We need the long edge member of a rack deck, 20,000 a year. Measure along it from its middle, and down from the deck's top face, with which it lies level.

At each end it is welded to an upright 70 mm round tube, centred 555 mm from the middle on the member's own centre line. Four cross bars, 20 mm square with 16 mm square bores, butt against its inner face at 125 and 375 mm either side of the middle, tops level with the deck. This face closes their bores. A 4 mm corner plate is welded to the inner face from 440 to 510 mm out at each end, its top 6 mm down.

Each bar brings up to 930 N. Keep 1.5 on yield. Forks pass beneath, so go no deeper than 80 mm. It stands in rain for fifteen years.

Fifteen years of rain, inside and out, points to hot-dip zinc, and that decides the holes. The member itself is S235 tube, 70 x 30 x 2.5 mm on edge. Four bars at 930 N give 0.57 kNm at mid-span, about 90 MPa where the holes weaken it.

It is sawn to 1,046 mm, and each end is milled 3 mm deep to a 35 mm radius so that it lies close round the upright for the weld.

The welds close both ends, and a sealed tube can burst in the zinc bath. So a 10 mm hole in the inner wall opens each bar's bore, its lower edge level with the bore's floor, and a 20 mm port faces it in the outer wall. Near each end are a 12 mm air hole, 18 mm down and just clear of the corner plate, a 12 mm hole in the floor, and a 10 mm drain low in the outer face. All are drilled in a jig.

The part in CadQuery (millimetres):

```python
"""Side rail. The outer face looks to -y."""

import cadquery as cq

SPAN_X = 1110
SOCKET_D = 70  # the upright tube
RAIL_W, RAIL_H, RAIL_R = 30, 70, 4
RAIL_WALL = 2.5
COPE = 3  # depth of the hollow in which a rail's end takes the upright
BAR_PITCH = 250
BAR_LINES = 4
PORT_D, PORT_DROP = 20, 20  # in the side rail's outer wall, below the deck
DRAIN_D, DRAIN_IN = 10, 10  # low at the side rail's ends
VENT_D, VENT_DROP = 10, 13  # level with the floor of each cross bar's bore
END_HOLE_D, END_HOLE_IN = 12, 20  # at each end: an air hole in one wall and a sump hole in the floor
AIR_DROP = 18  # just under the corner plate
SIDE_L = SPAN_X - SOCKET_D + 2 * COPE
BAR_XS = [(i - (BAR_LINES - 1) / 2) * BAR_PITCH for i in range(BAR_LINES)]


def box_tube(w, h, wall, r, length):
    """Along x, centred, with its top face at z = 0."""
    centre = cq.Workplane("XY", origin=(0, 0, -h / 2))
    outer = centre.box(length, w, h).edges("|X").fillet(r)
    bore = centre.box(length, w - 2 * wall, h - 2 * wall).edges("|X").fillet(r - wall)
    return outer.cut(bore)


def vented_rail(length, wall, r):
    """Rail tube that is open at both ends: high in its +y wall for air, and in its floor for zinc and rain."""
    pitch = length - 2 * END_HOLE_IN
    air_holes = (
        cq.Workplane("XZ", origin=(0, 0, -AIR_DROP))
        .rarray(pitch, 1, 2, 1)
        .circle(END_HOLE_D / 2)
        .extrude(-RAIL_W)
    )
    sump_holes = (
        cq.Workplane("XY", origin=(0, 0, -RAIL_H))
        .rarray(pitch, 1, 2, 1)
        .circle(END_HOLE_D / 2)
        .extrude(RAIL_H / 2)
    )
    return box_tube(RAIL_W, RAIL_H, wall, r, length).cut(air_holes).cut(sump_holes)


def coped_rail(length, wall, r):
    """Vented rail whose ends lie close round the uprights, for the weld."""
    sockets = (
        cq.Workplane("XY")
        .rarray(length - 2 * COPE + SOCKET_D, 1, 2, 1)
        .circle(SOCKET_D / 2)
        .extrude(-RAIL_H)
    )
    return vented_rail(length, wall, r).cut(sockets)


ports = (
    cq.Workplane("XZ")
    .pushPoints([(x, -PORT_DROP) for x in BAR_XS])
    .circle(PORT_D / 2)
    .extrude(RAIL_W)
)
drains = (
    cq.Workplane("XZ", origin=(0, 0, DRAIN_IN - RAIL_H))
    .rarray(SIDE_L - 2 * DRAIN_IN, 1, 2, 1)
    .circle(DRAIN_D / 2)
    .extrude(RAIL_W)
)
vents = (
    cq.Workplane("XZ")
    .pushPoints([(x, -VENT_DROP) for x in BAR_XS])
    .circle(VENT_D / 2)
    .extrude(-RAIL_W)
)

result = coped_rail(SIDE_L, RAIL_WALL, RAIL_R).cut(ports).cut(drains).cut(vents)
```
